This part links the roll and tilt axes of a small drone camera gimbal. Take their crossing as datum: x forward along the roll axis, y along the tilt axis.

The roll motor's turning face is at x = −42, with two M1.6 screws at y = ±5.5. The tilt motor, 16 mm across, occupies y = 15 to 23; its fixed face is at y = 23, with two M1.6 screws at z = ±5.5. All these screws grip 2.2 mm. The camera, under 50 g, sweeps an 18 mm radius between y = ±15 and must go in sideways, so a separate cheek for its far bearing is screwed on at y = −20.

Three 1 mm leads come through the roll shaft and enter the tilt motor from its outer side. A 0.8 mm cover, glued to the near cheek's outer face, closes over them; its outside lies at y = 28. The pan motor's housing hangs 25 mm above the roll axis, and roll is ±30°. Each motor gives at most 0.015 N m. 100 a year.

Because the camera enters from the side, the yoke is an L: a bar across the back and one cheek. The other cheek bolts to the bar's end, which has two pilot holes for tapping screws.

The forces are tiny, so stiffness and access set the sizes. The bar is 15 mm high and ends at x = −26, about 8 mm behind the camera's sweep. Rolled by 30°, its outer corner rises to about 20 mm and passes under the pan housing. The cheek is 7.2 mm thick with a round end of 10 mm radius. The tilt motor sits 3 mm deep in it, in a 16.6 mm recess that clears it by 0.3 mm all round; its two screws, in 1.9 mm holes, place it within 0.15 mm.

Behind each motor 2.2 mm of plastic lies under the screw heads, reached through counterbores. A 3.5 mm groove takes the leads from the roll shaft along bar and cheek to the tilt axis. It is open, so they are laid in, except where they are threaded through the cheek to its outer side.

Printed in PA12 powder, recesses, grooves and counterbores in three directions need no tooling.

The part in build123d (millimetres):

```python
"""Yoke. The bar on the roll motor and the cheek that holds the tilt motor. Here the roll and tilt axes cross at (221, 0, 49.5)."""

from build123d import *

CUT, KEEP = Mode.SUBTRACT, Mode.INTERSECT
X, Y, Z = Vector(1, 0, 0), Vector(0, 1, 0), Vector(0, 0, 1)
SIDES = (1, -1)
FAR = 600  # past the end of any piece
CLEAR = {1.6: 1.9, 2: 2.4, 2.5: 2.9, 3: 3.4, 4: 4.4}  # holes for screws
COUNTERBORE = {1.6: 3.5, 2: 4.3, 2.5: 5, 3: 6.2}
TAPPING_PILOT = 1.8
TAPPING_DEPTH = 8
TILT_X = 221
GIMBAL_Z = 49.5
SERVO_H = 8
SERVO_BORE = 3.5
SERVO_PCD = 11
SERVO_SEAT = 2.2
CUP_D = 20
CUP_BORE = 16.6
CUP_FLOOR = 4
ROLL_X = 171
YOKE_W, YOKE_IN, YOKE_H, YOKE_BAR, YOKE_BACK, YOKE_CORNER, YOKE_LID = 28, 20, 15, 195, 12, 188, 0.8
YOKE_SCREW, YOKE_ROUND = (191, 3.8), 6
CAMERA_W = 30
WIRE_WAY = 3.5  # grooves for the gimbal's leads


def prism(plane, points, depth, mode=Mode.ADD, both=False, inset=0):
    """A polygon on a plane, extruded along the plane's normal."""
    with BuildSketch(plane, mode=Mode.PRIVATE) as outline:
        Polygon(*points, align=None)
        if inset:
            offset(amount=-inset, kind=Kind.INTERSECTION)
    return extrude(outline.sketch, amount=depth, dir=plane.z_dir, both=both, mode=mode)


def block(xs, ys, zs, mode=Mode.ADD):
    """A box between two values on each axis."""
    with Locations((sum(xs) / 2, sum(ys) / 2, sum(zs) / 2)):
        return Box(abs(xs[1] - xs[0]), abs(ys[1] - ys[0]), abs(zs[1] - zs[0]), mode=mode)


def round_bar(starts, way, d, length, mode=Mode.ADD):
    """Round bosses or holes, from each start along a direction."""
    with Locations(*[Plane(start, z_dir=way).location for start in starts]):
        return Cylinder(d / 2, length, align=(Align.CENTER, Align.CENTER, Align.MIN), mode=mode)


def bore(starts, way, d, length):
    return round_bar(starts, way, d, length, CUT)


def pill(plane, spots, width, height, depth, mode=Mode.ADD):
    """Upright slots with round ends, extruded along the plane's normal."""
    with BuildSketch(plane, mode=Mode.PRIVATE) as outline:
        with Locations(*spots):
            SlotOverall(height, width, rotation=90)
    return extrude(outline.sketch, amount=depth, mode=mode)


def mirrored(half, flip=(1, -1)):
    """A closed outline from one half of it."""
    return half + [(a * flip[0], b * flip[1]) for a, b in reversed(half)]


def spot(place, x, y, z):
    """A point of a placed frame."""
    return (place * Pos(x, y, z)).position


def way(place, x, y, z):
    """A direction of a placed frame."""
    return (spot(place, x, y, z) - place.position).normalized()


def facing(point, direction, x_dir=None):
    """The place of a part whose z axis has that direction."""
    return Plane(point, x_dir=x_dir, z_dir=direction).location


def side_plane(y):
    """Sketches in x and z, extruded toward -y."""
    return Plane.XZ.offset(-y)


ROLL_MOTOR = facing((ROLL_X, 0, GIMBAL_Z), X, Y)
TILT_MOTOR = facing((TILT_X, CAMERA_W / 2 + SERVO_H, GIMBAL_Z), -Y, Z)


def servo_screws(motor, end):
    """Places of the two screws in a gimbal motor's stator (end 0) or rotor (end 1)."""
    z = SERVO_H + SERVO_SEAT if end else -SERVO_SEAT
    return [motor * facing((s * SERVO_PCD / 2, 0, z), Z if end else -Z) for s in SIDES]


def servo_seat(motor, end, depth):
    """Screw holes, counterbores and the cable's hole in the piece that one end of a gimbal motor is screwed to."""
    screws = servo_screws(motor, end)
    out = way(screws[0], 0, 0, 1)
    bore([s.position for s in screws], -out, CLEAR[1.6], SERVO_SEAT)
    bore([s.position for s in screws], out, COUNTERBORE[1.6], depth)
    bore([spot(motor, 0, 0, end * SERVO_H)], out, SERVO_BORE, SERVO_SEAT + depth)


def yoke_cheek(y, depth, mode=Mode.ADD, inset=0):
    """A side of the yoke, from its bar to a round end on the tilt axis."""
    with BuildSketch(side_plane(y), mode=Mode.PRIVATE) as outline:
        with Locations((TILT_X, GIMBAL_Z)):
            Circle(CUP_D / 2 - inset)
        with Locations((YOKE_CORNER + inset, GIMBAL_Z)):
            Rectangle(TILT_X - YOKE_CORNER, YOKE_H - 2 * inset, align=(Align.MIN, Align.CENTER))
    return extrude(outline.sketch, amount=depth, mode=mode)


def yoke_bar(y0, y1):
    back = ROLL_X + SERVO_H
    with BuildPart() as bar:
        prism(Plane.XY.offset(GIMBAL_Z - YOKE_H / 2), mirrored([(back, YOKE_BACK), (YOKE_CORNER, YOKE_W), (YOKE_BAR, YOKE_W)]), YOKE_H)
        fillet(bar.edges().filter_by(Axis.Z).group_by(Axis.X)[0], YOKE_ROUND)
        # blends into the cheeks
        block((YOKE_BAR, YOKE_BAR + YOKE_ROUND), (-YOKE_IN, YOKE_IN), (GIMBAL_Z - YOKE_H / 2, GIMBAL_Z + YOKE_H / 2))
        pill(Plane.XY, [(YOKE_BAR + YOKE_ROUND, 0)], 2 * YOKE_ROUND, 2 * (YOKE_IN - 1), FAR, CUT)
        block((0, FAR), (y0, y1), (0, FAR), KEEP)
    return bar.part


def yoke_screws(y):
    return [(YOKE_SCREW[0], y, GIMBAL_Z + s * YOKE_SCREW[1]) for s in SIDES]


outside, seat = YOKE_W - YOKE_LID, CAMERA_W / 2 + SERVO_H
with BuildPart() as yoke:
    add(yoke_bar(-YOKE_IN, outside))
    yoke_cheek(outside, outside - YOKE_IN)
    bore([(TILT_X, seat, GIMBAL_Z)], -Y, CUP_BORE, SERVO_H)
    servo_seat(ROLL_MOTOR, 1, YOKE_BAR - ROLL_X)
    servo_seat(TILT_MOTOR, 0, CUP_FLOOR)
    bore(yoke_screws(-YOKE_IN), Y, TAPPING_PILOT, TAPPING_DEPTH)
    wire = (GIMBAL_Z - WIRE_WAY / 2, GIMBAL_Z + WIRE_WAY / 2)
    block((YOKE_CORNER - 2, YOKE_BAR), (0, YOKE_IN + 2), wire, CUT)
    block((YOKE_CORNER + 1, YOKE_BAR), (0, outside), wire, CUT)
    block((YOKE_BAR, YOKE_BAR + YOKE_ROUND), (0, YOKE_IN), wire, CUT)
    block((YOKE_BAR, TILT_X), (outside - WIRE_WAY, outside), wire, CUT)

result = yoke.part
```
